Please design the end wall of a welding table's box; we need 800 a year. Datum: x = 0 at mid-width, z = 0 at the box's lower edge. The box is 762 wide.

The top plate's underside is at z = 142.87 and its face at 152.4, with edge notches 38.1 wide at x = ±127. Ribs 9.53 thick end in tabs 25.4 high at x = ±127, z = 22.2 and 120.6. The side walls end in tabs 19 high, 9.53 thick and 9.53 long, flush with the outer corners, at z = 22.2 and 120.7. Leg mounts have tabs 201.2 long and 9.53 thick on z = 0, centred at x = ±251.6. All tabs reach the outer face, 9.53 beyond the ribs' shoulders.

Customers clamp here with 16 mm pins on a 50.8 pitch, starting 25.4 from the ends and from the top face. Half the rated load, 8.9 kN, may stand over this wall. Welding current passes through it.

The wall has to locate four kinds of neighbour before any welding, so I make it a flat laser-cut blank in 9.53 mm S355, the depth of the tabs. It is 762 long and 142.87 high, and the top rests on its upper edge. Two tabs 36.1 wide rise into the top's notches.

Rib slots are 9.93 x 25.8, which leaves 0.2 a side. The ends have open notches 19.4 high for the side walls. Two recesses 203.2 long in the lower edge sit on the leg mounts' tabs, so the load bears on plate and not only on welds.

Fifteen columns by three rows give 45 holes of 16.1. The ribs fall between columns, 12.4 clear. With 8.9 kN at mid-width over about 300 mm between mounts, the middle column sees about 33 MPa. The face is sanded and oiled, since paint would stop the current.

CAD program (CadQuery, mm):

```python
"""Short apron, the box's end wall, drawn flat: y here is the brief's z, and z runs through the plate to its outer face."""

import cadquery as cq

PLATE = 9.53
PLAY = 0.2  # a side, between laser-cut faces
SIDES = (-1, 1)
WIDTH = 762
DEPTH = 152.4
BORE, PITCH = 16.1, 50.8  # system 16 bores, 16 +0.2; fixtures on two bolts must be of the 2 in pitch, not of the metric 50
WEB = DEPTH - PLATE
SLOT = PLATE + 2 * PLAY
CELL_Y = 5 * PITCH
RIBS_Y = (-CELL_Y / 2, CELL_Y / 2)
TOP_TAB = 38.1
SLIT = 1
RIB_TAB = 25.4
RIB_TAB_AT = (PLATE + RIB_TAB / 2, WEB - PLATE - RIB_TAB / 2)
CORNER_TAB, CORNER_TAB_AT = 19, (22.2, WEB - 22.2)
MOUNT_W = CELL_Y - 1.5 * PLATE
MOUNT_Y = WIDTH / 2 - PLATE - MOUNT_W / 2
RECESS_Y = 203.2
length = WIDTH
ribs = RIBS_Y
mount = MOUNT_Y
recess = RECESS_Y

apron = (
    cq.Workplane("XY")
    .box(length, WEB, PLATE, centered=(True, False, False))
    .pushPoints([(s * (length - PLATE) / 2, y) for s in SIDES for y in CORNER_TAB_AT])
    .rect(PLATE, CORNER_TAB + 2 * PLAY)
    .cutBlind(PLATE)
    .pushPoints([(x, WEB + PLATE / 2) for x in ribs])
    .rect(TOP_TAB - 2 * SLIT, PLATE)
    .extrude(PLATE)
    .pushPoints([(x, y) for x in ribs for y in RIB_TAB_AT])
    .rect(SLOT, RIB_TAB + 2 * PLAY)
    .cutBlind(PLATE)
    .pushPoints([(-mount, PLATE / 2), (mount, PLATE / 2)])
    .rect(recess, PLATE)
    .cutBlind(PLATE)
    .center(0, DEPTH / 2)
    .rarray(PITCH, PITCH, round(length / PITCH), 3)
    .circle(BORE / 2)
    .cutBlind(PLATE)
)

result = apron
```
